A cover on top of a flooded pool robot goes over its two pump ducts, which have roofs of their own, holds them down against about 10 N each, and must let trapped air out as the robot sinks. With heights from its seat, a recess of 91.6 mm radius, four towers at x = ±45 and y = ±48 mm end at 26 mm and pass 2.9 mm screws from below, and the ducts look out at front and rear, 43 mm wide and from 13 to 35 mm high, at a radius of about 84 mm; each duct's flap pivot, 58.5 mm from the middle, lies in grooves open at the top. A separate cap 2 mm thick, 98 mm wide and 163 mm long, covers the middle up to 54.4 mm, with screw bosses at y = ±42 mm that reach down to 40 mm; it takes knocks and sun, and 30,000 are needed a year.

Polycarbonate takes the knocks; it must be a UV-stabilised grade, since sun turns the plain one yellow and brittle. A flange of 91.3 mm radius drops into the recess, and four bosses meet the towers. Their pilots are 2.6 mm, since PC cracks round a tighter hole. Screws from below leave the skin unbroken.

Four ribs inside end at 35 mm, on the tops of the ducts. They hold the ducts down and close the grooves over the flaps' pivots, so neither needs screws of its own.

A raised middle carries a sunk bed for the cap, which fits either way round. Two slots of 18 x 5.5 mm reach under the cap's edge and let the air out. The ceiling's middle lies about 2.3 mm higher, so about 8 ml stays there when the robot is level; it lifts by less than 0.1 N. Each side has 14 flutes, 1.1 mm deep at their foot, where the wall is about 3 mm thick. They leave least where it bends into the shoulder, 24 mm up: there they are 1.4 mm deep in 2.7 mm, and leave 1.3 mm.

It draws upward from its flange, and a slide forms each outlet window. A flat on the flange leaves room for the gate's stub.

CAD program (CadQuery, mm):

```python
"""Dome."""

import math
import cadquery as cq

WALL = 2.5
DRAFT = 0.6  # degrees, on ribs, bosses and tubes
LEAN = math.tan(math.radians(DRAFT))
PLAY = 0.3
CORNER_R = 1.2  # where two walls meet in an inside corner
ROOT_R = 0.6  # at the root of a rib or a hub, where more would sink the skin
GATE_SINK = 0.6  # a flat or a notch so deep leaves room for the stub of a gate
CLEAR_D = 3.2
BOSS_D = 6.4
PC_PILOT_D = 2.6
DECK_R, DECK_Z = 91.6, 144  # the seat of the dome
DOME = [(82.7, 169), (79.8, 176), (75, 181.5), (67, 186), (56, 189.6), (35, 192.5), (0, 193.5)]
DOME_FOOT_R, DOME_FLANGE_Z = 84.2, 146.5
DOME_GATE_X = PLAY + GATE_SINK - DECK_R
FLUTES, FLUTE_PITCH, FLUTE_R, FLUTE_DEPTH, FLUTE_BEND = 14, 9.7, 21, 1.1, 25  # on each side
CROWN = [(87, 180.6), (83, 184), (73, 190.3), (65.5, 193), (50, 195.6), (30, 197.4), (0, 198.4)]  # the surface of the cap
CAP = [(22, -84), (22.5, -72), (23.6, -61), (28.4, -46.5), (35, -34), (42.5, -21), (47.5, -10), (49, 0)]  # a quarter of its outline
CAP_R, CAP_T, CAP_CORNER, CAP_BORDER, CAP_SCREW_Y, CAP_SEAT_Z = 81.5, 2, 3, 6.5, 42, 184
SPINE_R, SPINE_FLARE = (86.2, 84.2), 8  # front of the raised middle of the dome, at its foot and top; its blend into the flange
TOWERS, TOWER_Z = [(x, y) for x in (-45, 45) for y in (-48, 48)], 170
DOME_VENT, DOME_VENT_AT, DOME_VENT_TURN = (18, 5.5, 1.5), (35.9, 34.4), 61  # slots that reach under the rear of the cap
CAP_GATE_W = 5  # of the notch beside the cap's gate
OUTLET_W = 43
OUTLET_Z = 157
OUTLET_TOP = 179
THROAT_W = 26
JET_FLAP_Y = 58.5


def outline(plane, *runs):
    """A closed wire on a workplane: a tuple is a corner, a list is a spline; straight lines join them."""
    here = runs[0][0] if isinstance(runs[0], list) else runs[0]
    wire = plane.moveTo(*here)
    for run in runs:
        points = run if isinstance(run, list) else [run]
        if math.dist(here, points[0]) > 1e-6:
            wire = wire.lineTo(*points[0])
        if len(points) > 1:
            wire = wire.spline(points)
        here = points[-1]
    return wire.close()


def inset(points, by):
    """The curve moved to its left."""
    moved = []
    for k, (x, y) in enumerate(points):
        way = (cq.Vector(points[min(k + 1, len(points) - 1)]) - cq.Vector(points[max(k - 1, 0)])).normalized()
        moved.append((x - by * way.y, y + by * way.x))
    return moved


def lowered(points, by):
    return [(r, z - by) for r, z in points]


def turned(*runs):
    """A body of revolution from its half section (radius, height)."""
    return outline(cq.Workplane("XZ"), *runs).revolve(360, (0, 0, 0), (0, 1, 0)).rotate((0, 0, 0), (0, 0, 1), 90)


def post(d, tip, root, at=(0, 0)):
    """A drafted round post, d across at its tip."""
    wide = d / 2 + abs(root - tip) * LEAN
    return turned((0, tip), (d / 2, tip), (wide, root), (0, root)).translate((*at, 0))


def bore(d, mouth, end, at=(0, 0), lead=0.4, lean=0.0):
    """A hole with a lead-in at its mouth; it narrows inward if it leans."""
    way = math.copysign(1, end - mouth)
    return turned(
        (0, mouth - way * 0.1),
        (d / 2 + lead + 0.1, mouth - way * 0.1),
        (d / 2, mouth + way * lead),
        (d / 2 - lean * abs(end - mouth), end),
        (0, end),
    ).translate((*at, 0))


def block(size, tip, root, at=(0, 0), lean=LEAN):
    """A drafted block or rib, of that size at its tip."""
    grow = abs(root - tip) * lean
    return (
        cq.Workplane(origin=(*at, tip))
        .rect(*size)
        .workplane(offset=root - tip)
        .rect(size[0] + 2 * grow, size[1] + 2 * grow)
        .loft(ruled=True)
    )


def rounded(width, height, r):
    return cq.Sketch().rect(width, height).vertices().fillet(r)


def crown(drop=0.0):
    """All that lies under the cap's surface."""
    surface = lowered(CROWN, drop)
    return turned((0, 130), (95, 130), (95, surface[0][1] - 7), surface)


def cap_prism(grow, lean=0.0):
    """The cap's outline, which narrows toward both ends, grown so much at the height of the cap."""
    quarter = [(CAP[0][0], -100), *CAP]
    wires = []
    for z in (DECK_Z - 5, 205):
        side = inset(quarter + [(x, -y) for x, y in quarter[-2::-1]], -grow - (190 - z) * lean)
        wires.append(outline(cq.Workplane(origin=(0, 0, z)), side, [(-x, y) for x, y in side[::-1]]).val())
    return cq.Workplane(obj=cq.Solid.makeLoft(wires, True))


def cap_blank(grow):
    """The cap seen from above, with its ends and their round corners."""
    return (
        cap_prism(grow)
        .intersect(cq.Workplane().cylinder(420, CAP_R + grow))
        .edges()
        .filter(lambda e: e.BoundingBox().zlen > 10 and abs(e.Center().y) > CAP_R / 2)
        .fillet(CAP_CORNER + grow)
    )


def dome_body(depth=0.0):
    """The dome with its raised middle as a solid, or the room that lies so deep under its skin."""
    low = DECK_Z - bool(depth)
    side = inset(DOME, 1.1 * depth)
    side[-1] = (0, side[-1][1])
    front = turned(
        (0, low),
        (SPINE_R[0] - depth, low),
        (SPINE_R[1] - depth, OUTLET_TOP + 3),
        (SPINE_R[1] - depth - 1, 205),
        (0, 205),
    )
    body = crown(1.7 * depth).intersect(front).intersect(cap_prism(CAP_BORDER - depth, 0.04))
    if depth:

        def inner_corner(e):
            middle = e.positionAt(0.5)
            return e.BoundingBox().zmax > OUTLET_TOP and math.hypot(middle.x, middle.y) > CAP[-1][0]

        body = body.edges().filter(inner_corner).fillet(CORNER_R)
    else:
        body = (
            body.edges()
            .filter(lambda e: e.BoundingBox().zmin > OUTLET_TOP and e.Length() > 100 and e.BoundingBox().ylen > 150)
            .fillet(4.5)
        )
        body = (
            body.edges()
            .filter(lambda e: e.BoundingBox().zlen > 20 and abs(e.Center().y) > 60)
            .fillet(CAP_CORNER + 1)  # the corners beside the outlets
        )
    return body.union(turned((0, low), (DOME_FOOT_R - 1.25 * depth, low), side))


def outlet_window(side):
    """The opening that a duct looks out of."""
    return (
        cq.Workplane("XZ", origin=(0, -72, (OUTLET_Z + OUTLET_TOP) / 2))
        .placeSketch(rounded(OUTLET_W + 0.3, OUTLET_TOP - OUTLET_Z + 0.1, 1))
        .extrude(50, taper=-1)
        .rotate((0, 0, 0), (0, 0, 1), 90 + 90 * side)
    )


def flute():
    """One scallop on the +x side: it runs up the dome's wall and fades out on its shoulder."""
    lean = (DOME[0][0] - DOME_FOOT_R) / (DOME[0][1] - DECK_Z)
    foot, knee = ((DOME_FOOT_R - FLUTE_DEPTH + lean * rise, DECK_Z + rise) for rise in (6, 21))
    heading = math.atan2(1, lean)

    def bend(degrees):
        turn = heading + math.radians(degrees)
        return (
            knee[0] + FLUTE_BEND * (math.sin(turn) - math.sin(heading)),
            knee[1] + FLUTE_BEND * (math.cos(heading) - math.cos(turn)),
        )

    path = cq.Workplane("XZ").moveTo(*foot).lineTo(*knee).threePointArc(bend(31), bend(62))
    half = 13.6 / 2
    sag = FLUTE_R - math.sqrt(FLUTE_R**2 - half**2)
    return (
        cq.Workplane(cq.Plane(origin=(foot[0], 0, foot[1]), xDir=(0, 1, 0), normal=(lean, 0, 1)))
        .moveTo(-half, -sag)
        .threePointArc((0, 0), (half, -sag))
        .lineTo(half, -2.5)
        .lineTo(-half, -2.5)
        .close()
        .sweep(path, transition="transformed")
    )


def spine_foot():
    """Under each outlet the raised middle sweeps out to the flange's edge."""
    edge, r = (DECK_R - PLAY - 0.4, DOME_FLANGE_Z - 0.5), SPINE_R[0]
    sweep_out = [edge, (r + 1.7, DOME_FLANGE_Z + 0.9), (r + 0.2, DOME_FLANGE_Z + 3.2), (r - 1, DOME_FLANGE_Z + SPINE_FLARE)]
    return turned((0, DECK_Z + 1), (edge[0] + 0.1, DECK_Z + 1), sweep_out, (0, sweep_out[-1][1])).intersect(
        block((2 * (CAP[0][0] + CAP_BORDER), 200), DOME_FLANGE_Z + SPINE_FLARE, DECK_Z, lean=0.2)
    )


def make_dome():
    inside = cq.Workplane()
    for at in TOWERS:
        inside = inside.union(post(BOSS_D, TOWER_Z, 200, at))
    for side in (-1, 1):
        inside = inside.union(post(10.6, CAP_SEAT_Z - 2, 200, (0, side * CAP_SCREW_Y)))
        for x in (-1, 1):  # ribs hold the ducts down and the flaps' pivots in
            inside = inside.union(block((1.8, 26), OUTLET_TOP, 200, (x * (THROAT_W / 2 + 1.3), side * (JET_FLAP_Y - 9))))
    inside = inside.intersect(dome_body(WALL / 4))

    spine = cap_prism(CAP_BORDER + 0.3, 0.04)
    scallop = flute()
    flutes = [
        scallop.rotate((0, 0, 0), (0, 0, 1), side + (k - (FLUTES - 1) / 2) * FLUTE_PITCH).cut(spine).val()
        for side in (0, 180)
        for k in range(FLUTES)
    ]

    flange = turned(
        (0, DECK_Z),
        (DECK_R - PLAY, DECK_Z),
        (DECK_R - PLAY, DOME_FLANGE_Z - 0.7),
        (DOME_FOOT_R + 1.2, DOME_FLANGE_Z),
        (DOME_FOOT_R - 0.8, DOME_FLANGE_Z + 2),
        (0, DOME_FLANGE_Z + 2),
    )
    dome = dome_body().union(flange).union(spine_foot())
    # a flat on the flange for the gate
    dome = dome.cut(cq.Workplane("YZ", origin=(DOME_GATE_X, 0, DECK_Z)).rect(200, 200).extrude(-10))
    dome = dome.cut(cq.Workplane().newObject(flutes))
    dome = dome.cut(dome_body(WALL)).union(inside)

    def rib_root(e):
        center = e.Center()
        return THROAT_W / 2 < abs(center.x) < THROAT_W / 2 + 3 and center.z > OUTLET_TOP + 1 and e.BoundingBox().ylen > 20

    dome = dome.edges().filter(rib_root).fillet(ROOT_R)

    # bed of the cap, which goes in either way round
    notches = block((2 * (CAP[-1][0] + 0.2 + GATE_SINK), CAP_GATE_W), CAP_SEAT_Z, 200, lean=0)
    dome = dome.cut(cap_blank(0.2).union(notches).cut(crown(CAP_T)))
    for side in (-1, 1):
        dome = dome.cut(outlet_window(side))
    for at in TOWERS:
        dome = dome.cut(bore(PC_PILOT_D, TOWER_Z, 182.5, at, lean=LEAN))
    for y in (-CAP_SCREW_Y, CAP_SCREW_Y):
        dome = dome.cut(post(BOSS_D + PLAY, CAP_SEAT_Z, 200, (0, y)))
        dome = dome.cut(bore(CLEAR_D, CAP_SEAT_Z - 2, CAP_SEAT_Z + 1, (0, y), 0.2))

    turn = math.radians(DOME_VENT_TURN)
    for side in (-1, 1):  # the air leaves here as the robot sinks
        plane = cq.Plane(
            origin=(side * DOME_VENT_AT[0], DOME_VENT_AT[1], CROWN[-1][1]),
            xDir=(math.cos(turn), -side * math.sin(turn), 0),
            normal=(0, 0, -1),
        )
        dome = dome.cut(cq.Workplane(plane).placeSketch(rounded(*DOME_VENT)).extrude(9, taper=DRAFT))
    return dome


result = make_dome()
```
